This arm joins a welding torch and a seam camera to the shock sensor on a robot's wrist. After refitting, camera and wire must agree within 0.5. 100 a year.

Datum: middle of the sensor's face, x outward, y up, z sideways; torch and wrist share the plane z = 0.
- Sensor: M6 threads at y = ±13, pin holes of 5 at y = ±25.
- Torch axis: through (153, -112), rising 20° from x. Its clamp bears on a face square to that axis through this point. Measured up from the axis along the face, pin holes lie at 40 and 80, M5 screws at 51 and 69. The 50 mm handle runs back from there.
- Camera, on z = 10: pin holes at (86, -41) and (114, -27), M5 threads at (88, -28) and (105, -40).
- The wire's tip is at (399, 24).

Torch and camera weigh 2 kg; the hose pulls with 40 N. Spatter.

All three joints lie along one plane, so a flat plate can carry them. I cut it by laser from 20 mm 6061, light on the wrist and stiff, and anodise it. The two end seats keep 1 mm of stock and are milled, because a laser edge can't place a torch.

A pair of 5 mm pins locates each joint: one round, one diamond, both pressed in. Two round pins would jam on small errors in their distance. The camera decides the accuracy. Its pins are 31 apart with about 0.03 of play each way, and the tip is 319 from the round one: 0.03 / 31 × 319 = 0.3 either way. To stay within 0.5, the camera is pushed to the same side each time.

The lower edge is hollowed to a radius of 58, so the handle passes behind the clamp. The upper M6 head bears 10 from the sensor. The lower one sits 50 away in a counterbore, where the plate is deep. The clamp's threads are tapped into the end.

The part in CadQuery (millimetres):

```python
"""Torch holder. The origin is the wrist centre, 157 behind the middle of the sensor's face, so each x is 157 more than in the brief; the axes point the same ways."""

import math
import cadquery as cq

FLANGE_X = 95  # wrist centre to the tool flange
FACING = 1
PIN_FIT = 0.02  # a dowel's hole is so much smaller where it is pressed in, and so much larger where it slides
PITCH = {3: 0.5, 4: 0.7, 5: 0.8, 6: 1, 8: 1.25, 10: 1.5, 12: 1.75, 16: 2}
TAP_DRILL = {3: 2.5, 4: 3.3, 5: 4.2, 6: 5, 8: 6.8, 10: 8.5, 12: 10.2, 16: 14}
CLEARANCE = {3: 3.4, 4: 4.5, 5: 5.5, 6: 6.6, 8: 9, 10: 11, 12: 13.5, 16: 18}
COUNTERBORE = {3: 6.5, 4: 8, 5: 10, 6: 11, 8: 15, 10: 18, 12: 20, 16: 30}


def polar(radius, angle):
    return cq.Vector(radius * math.cos(math.radians(angle)), radius * math.sin(math.radians(angle)), 0)


def tangents(circles):
    """Round circles (x, y, r; anticlockwise, r < 0 where it is hollow): each arc's start, middle and end."""
    normals = [math.atan2(y1 - y0, x1 - x0) - math.acos((r0 - r1) / math.hypot(x1 - x0, y1 - y0))
               for (x0, y0, r0), (x1, y1, r1) in zip(circles, circles[1:] + circles[:1])]
    arcs = []
    for (x, y, r), a, b in zip(circles, normals[-1:] + normals, normals):
        sweep = (b - a) % math.tau if r > 0 else -((a - b) % math.tau)
        arcs.append([(x + r * math.cos(t), y + r * math.sin(t)) for t in (a, a + sweep / 2, b)])
    return arcs


def band(workplane, circles):
    """The outline of a band that is laid round circles."""
    (start, middle, end), *others = tangents(circles)
    outline = workplane.moveTo(*start).threePointArc(middle, end)
    for start, middle, end in others:
        outline = outline.lineTo(*start).threePointArc(middle, end)
    return outline.close()


SENSOR_LENGTH = 62
HOLDER_THICK = 20
CLAMP_THICK = 15
HOLDER_X = FLANGE_X + SENSOR_LENGTH
TORCH_LEAN = 20
TORCH_AT = cq.Plane((310, -112, 0), xDir=polar(1, TORCH_LEAN + 90), normal=polar(1, TORCH_LEAN))  # the clamp's back, z toward the neck
SENSOR_AT = cq.Plane((HOLDER_X, 0, 0), xDir=(0, 1, 0), normal=(-1, 0, 0))
CLAMP_SCREW_LENGTH = 25
TORCH_DOWEL, TORCH_DOWEL_SEAT = (5, 16), 10
PIN_SEAT = (TORCH_DOWEL[0] - PIN_FIT, TORCH_DOWEL_SEAT + 0.5)
HOLDER_END = [TORCH_AT.toWorldCoords((x, 0, FACING - 2)) for x in (30, 95)]
HOLDER_OUTLINE = [(HOLDER_X + 2 - FACING, -30, 2), (198, -50, 20), (232, -128, -58), *[(p.x, p.y, 2) for p in HOLDER_END], (222, -15, -6),
                  (205, -12, 10), (HOLDER_X + 16, 4, -6), (HOLDER_X + 8, 30, 2), (HOLDER_X + 2 - FACING, 30, 2)]

holder = band(cq.Workplane("XY", origin=(0, 0, -HOLDER_THICK / 2)), HOLDER_OUTLINE).extrude(HOLDER_THICK)

# faced seats for the sensor and the clamp
for at, x0, x1 in ((SENSOR_AT, -40, 40), (TORCH_AT, 20, 105)):
    holder = holder.cut(cq.Workplane(at).center((x0 + x1) / 2, 0).rect(x1 - x0, 2 * HOLDER_THICK).extrude(FACING))

# lightening hole, camera screws and camera dowels
top = cq.Workplane("XY", origin=(0, 0, HOLDER_THICK / 2))
holder = holder.copyWorkplane(top).pushPoints([(198, -50)]).hole(16)
holder = holder.copyWorkplane(top).pushPoints([(245, -28), (262, -40)]).hole(CLEARANCE[5])
holder = holder.copyWorkplane(top).pushPoints([(243, -41), (271, -27)]).hole(*PIN_SEAT)

# sensor dowels
holder = holder.copyWorkplane(cq.Workplane(SENSOR_AT)).pushPoints([(-25, 0), (25, 0)]).hole(*PIN_SEAT)

# screws to the sensor: the second one's head is sunk
grip, sink = 10, 0
holder = (
    holder.copyWorkplane(cq.Workplane("YZ", origin=(HOLDER_X + grip, 0, 0)))
    .pushPoints([(13, 0)])
    .hole(CLEARANCE[6], grip + 0.5)
)
grip, sink = 50, 11
holder = (
    holder.copyWorkplane(cq.Workplane("YZ", origin=(HOLDER_X + grip + sink, 0, 0)))
    .pushPoints([(-13, 0)])
    .cboreHole(CLEARANCE[6], COUNTERBORE[6], sink, sink + grip + 0.5)
)

# clamp dowels and tapped holes
clamp = cq.Workplane(TORCH_AT)
tap_depth = math.ceil(CLAMP_SCREW_LENGTH - CLAMP_THICK + 2 * PITCH[5])
pilot = math.ceil(2.5 * PITCH[5])  # a tapped hole is drilled so much deeper
holder = holder.copyWorkplane(clamp).pushPoints([(40, 0), (80, 0)]).hole(*PIN_SEAT)
holder = holder.copyWorkplane(clamp).pushPoints([(51, 0), (69, 0)]).hole(5, tap_depth)
holder = holder.copyWorkplane(clamp).pushPoints([(51, 0), (69, 0)]).hole(TAP_DRILL[5], tap_depth + pilot)

result = holder
```
